When a padded case is turned over, a 25 kg camera must not lift off its supports, and this piece holds down one of its two front corners from inside the lid. Measured from the lid's foam ceiling and the recess's end wall, the camera's top lies 59 mm down for the first 53 mm and then slopes to 32 mm down at 125 mm; the recess's front wall is alongside. A 2 g jolt upside down puts about 40 N on it, it swings in and out with the lid each time the case is used, and a year's output takes 6,000.

The corner has to be touched without play, yet the lid must still shut by hand. So the bar is soft, closed-cell polyethylene foam, and 61 mm high over its first 53 mm: it nips the camera by 2 mm there.

From there it falls to 28 mm at its far end, 125 mm out, where it clears the camera. The long foot gives 125 x 45 mm to weld to the ceiling, which keeps a tall block from being peeled off as the lid swings.

With 45 mm of thickness, the flat part bears on 53 x 45 = 2,385 mm²; 40 N makes 17 kPa, a light squeeze for this foam. It is profile-cut lying on its side, with the bend rounded by 12 mm and the ends by 4 mm.

The part in CadQuery (millimetres):

```python
"""Lid bar, lying on its side: x runs from the recess's end wall, y from the lid's foam ceiling down to the camera."""

import cadquery as cq

TOP_T = 45
LID_BAR = ((0, 61), (53, 61), (125, 28))

top = LID_BAR
thick = TOP_T
ends = 4
bends = 12

block = (
    cq.Workplane("XY", origin=(0, 0, -thick / 2))
    .polyline([(top[0][0], 0), *top, (top[-1][0], 0)])
    .close()
    .extrude(thick)
)

for p, r in zip(top, (ends, bends, ends)):
    block = block.edges(cq.selectors.NearestToPointSelector((*p, 0))).fillet(r)

result = block
```
